This part joins a welding robot's collision sensor to the clamp that holds the torch. Positions are from the centre of the sensor's end face: forward, sideways, up.

- The sensor's end is 26 mm across, with M5 threads at 0, ±8 (sideways, up) and places for 4 mm locating pins at ±9, 0.
- The torch clamp stands on a level face 46 mm up, from 18 to 76 mm forward. It has M6 threads at 48 and 64 forward on the centre line, and holes for 4 mm pins at 32, -9 and 70, +9 (forward, sideways).
- Both pairs of screws must be reached with a straight hex key, the M5 from the front and the M6 from below.
- The torch tip is 341 mm forward. It may be bumped with 100 N before the sensor gives way.
- After a torch change the tip must return to its place.
- It rides on the wrist, so keep it light.
- 400 a year.

Keeping the tool point calls for one stiff piece between two pinned faces, with no bend or weld that could creep. I profile it from 30 mm thick 6061-T6 plate. The side view is one milled outline, and the holes are drilled in a jig.

A foot 14 mm thick bolts to the sensor. From its top a block runs forward under the clamp, 76 mm long in all and 30 mm deep where the M6 screws pass. The block's underside is 16 mm up, so a key reaches the upper M5 head, whose edge is about 12 mm up. The M5 screws must be tightened before the M6 go in: the M6 heads hang down to 10 mm up, and the corners of the 4 mm key for the upper M5 reach 10.3 mm. To tighten that screw again, take the M6 out first.

Between foot and block the outline rises in a notch with a 5.5 mm radius. That is the weakest place, 11.8 mm deep. A 100 N bump up or down at the tip acts 321 mm ahead of it: 32 N m over 30 x 11.8²/6 = 696 mm³ gives 46 MPa.

Each face has two reamed holes for 4 mm pins, where its neighbour has them.

The part in build123d (millimetres):

```python
"""Torch arm. x is forward, y to the left, z up; the centre of the sensor's end face is at (92, 0, 0)."""

import math
from itertools import product as pairs
from typing import NamedTuple
from build123d import *

PITCH = {3: 0.5, 4: 0.7, 5: 0.8, 6: 1, 8: 1.25, 10: 1.5, 12: 1.75, 16: 2}
TAP_DRILL = {3: 2.5, 4: 3.3, 5: 4.2, 6: 5, 8: 6.8, 10: 8.5, 12: 10.2, 16: 14}
CLEAR = {3: 3.4, 4: 4.5, 5: 5.5, 6: 6.6, 8: 9, 10: 11, 12: 13.5, 16: 18}
ACROSS = {"X": Plane.YZ, "Y": Plane.XZ, "Z": Plane.XY}


class Round(NamedTuple):
    u: float
    v: float
    d: float


class Holes(NamedTuple):
    """Holes whose mouths lie at the points and look toward way; d is the thread's size in a tapped hole."""
    name: str
    way: str
    at: list
    d: float
    depth: float
    kind: str = "through"  # through, tapped, tapped through, reamed or spot
    seat: tuple = None  # counterbore: diameter, depth


def point(axis, u, v, s):
    return {"X": (s, u, v), "Y": (u, s, v), "Z": (u, v, s)}[axis[-1]]


def toward(way):
    return Vector(point(way, 0, 0, -1 if way[0] == "-" else 1))


def grid_of(axis, s, us, vs):
    return [point(axis, u, v, s) for u, v in pairs(us, vs)]


def both(size, middle=0):
    return middle - size, middle + size


def sketch(shape, plane=Plane.XY):
    with BuildSketch() as drawn:
        if isinstance(shape, Round):
            with Locations((shape.u, shape.v)):
                Circle(shape.d / 2)
        else:
            with BuildLine():
                ends = []
                for before, corner, after in zip([shape[-1], *shape], shape, [*shape[1:], shape[0]]):
                    at, r = Vector(corner[:2]), corner[2] if len(corner) > 2 else 0
                    back, on = (Vector(before[:2]) - at).normalized(), (Vector(after[:2]) - at).normalized()
                    half = math.radians(back.get_angle(on)) / 2
                    ends.append((at + back * (r / math.tan(half)), at + on * (r / math.tan(half))))
                    if r:
                        ThreePointArc(ends[-1][0], at + (back + on).normalized() * (r / math.sin(half) - r), ends[-1][1])
                for (_, start), (end, _) in zip(ends, [*ends[1:], ends[0]]):
                    if (end - start).length > 1e-6:
                        Line(start, end)
            make_face()
    face = drawn.face()
    return plane * (face if face.normal_at().Z > 0 else -face)


def prism(axis, shape, s0, s1, mode=Mode.ADD):
    plane = ACROSS[axis[-1]]
    return extrude(sketch(shape, plane).moved(Location(point(axis, 0, 0, s0))), abs(s1 - s0), dir=point(axis, 0, 0, math.copysign(1, s1 - s0)), mode=mode)


def turned(axis, profile, centre=(0, 0), mode=Mode.ADD):
    """Revolves corners (radius, place on the axis) about the axis through centre."""
    along, out = Vector(point(axis, 0, 0, 1)), Vector(point(axis, 1, 0, 0))
    plane = Plane(point(axis, *centre, 0), x_dir=out, z_dir=out.cross(along))
    return revolve(sketch(profile, plane), Axis(plane.origin, along), mode=mode)


def drilled_depth(holes):
    """To the end of the drill's full diameter."""
    return holes.depth + {"tapped": 2 * PITCH.get(holes.d, 0), "reamed": 1}.get(holes.kind, 0)


def drill(*groups, over=0):
    for holes in groups:
        r, deep = holes.d / 2, drilled_depth(holes)
        mouth = [(holes.seat[0] / 2, over), (holes.seat[0] / 2, -holes.seat[1]), (r, -holes.seat[1])] if holes.seat else [(r, over)]
        core = TAP_DRILL[holes.d] / 2 if holes.kind == "tapped" else r - 0.1
        tip = [(core, -holes.depth), (core, -deep), (0, -deep - 0.6 * core)] if deep > holes.depth else [(0, -deep)]
        cutter = turned("Z", [(0, over), *mouth, (r, -holes.depth), *tip], mode=Mode.PRIVATE)
        add([Plane(at, z_dir=toward(holes.way)) * cutter.solid() for at in holes.at], mode=Mode.SUBTRACT)


def moved(holes, way, s, d, depth, kind="through", seat=None, name=None):
    """The same pattern in the mating piece, with its mouths at s."""
    k = "XYZ".index(way[-1])
    return Holes(name or holes.name, way, [(*at[:k], s, *at[k + 1:]) for at in holes.at], d, depth, kind, seat)


DOWEL_4, DOWEL_4_L = 4, 10
SENSOR_X = (16, 50, 76, 92)
STUB_HOLES = Holes("arm screws", "+X", grid_of("X", SENSOR_X[3], [0], both(8)), 5, 14, "tapped")
TORCH_Z, TORCH_D, HOLDER_Z, TORCH_ARM_W, TORCH_FOOT_T = 80, 38, 46, 30, 14
TORCH_ARM = [(SENSOR_X[3], -26, 2), (SENSOR_X[3] + TORCH_FOOT_T, -26, 2), (SENSOR_X[3] + TORCH_FOOT_T, 42, 5.5), (132, 16, 4), (164, 16, 3), (168, HOLDER_Z), (SENSOR_X[3], HOLDER_Z, 6)]
HOLDER_HOLES = Holes("holder screws", "-Z", grid_of("Z", HOLDER_Z, (140, 156), [0]), 6, TORCH_Z - HOLDER_Z - TORCH_D / 2 + 0.5, "tapped through")
STUB_DOWELS = Holes("stub dowels", "+X", grid_of("X", SENSOR_X[3], both(9), [0]), DOWEL_4, DOWEL_4_L / 2 + 0.5, "reamed")
HOLDER_DOWELS = Holes("holder dowels", "-Z", [(124, -9, HOLDER_Z), (162, 9, HOLDER_Z)], DOWEL_4, DOWEL_4_L / 2 + 0.5, "reamed")
TORCH_ARM_DOWELS = [STUB_DOWELS._replace(way="-X"), HOLDER_DOWELS._replace(way="+Z")]
TORCH_ARM_HOLES = [moved(STUB_HOLES, "+X", SENSOR_X[3] + TORCH_FOOT_T, CLEAR[5], TORCH_FOOT_T), moved(HOLDER_HOLES, "+Z", HOLDER_Z, CLEAR[6], HOLDER_Z - 16)]

with BuildPart() as arm:
    prism("Y", TORCH_ARM, *both(TORCH_ARM_W / 2))
    drill(*TORCH_ARM_HOLES, *TORCH_ARM_DOWELS)

result = arm.part
```
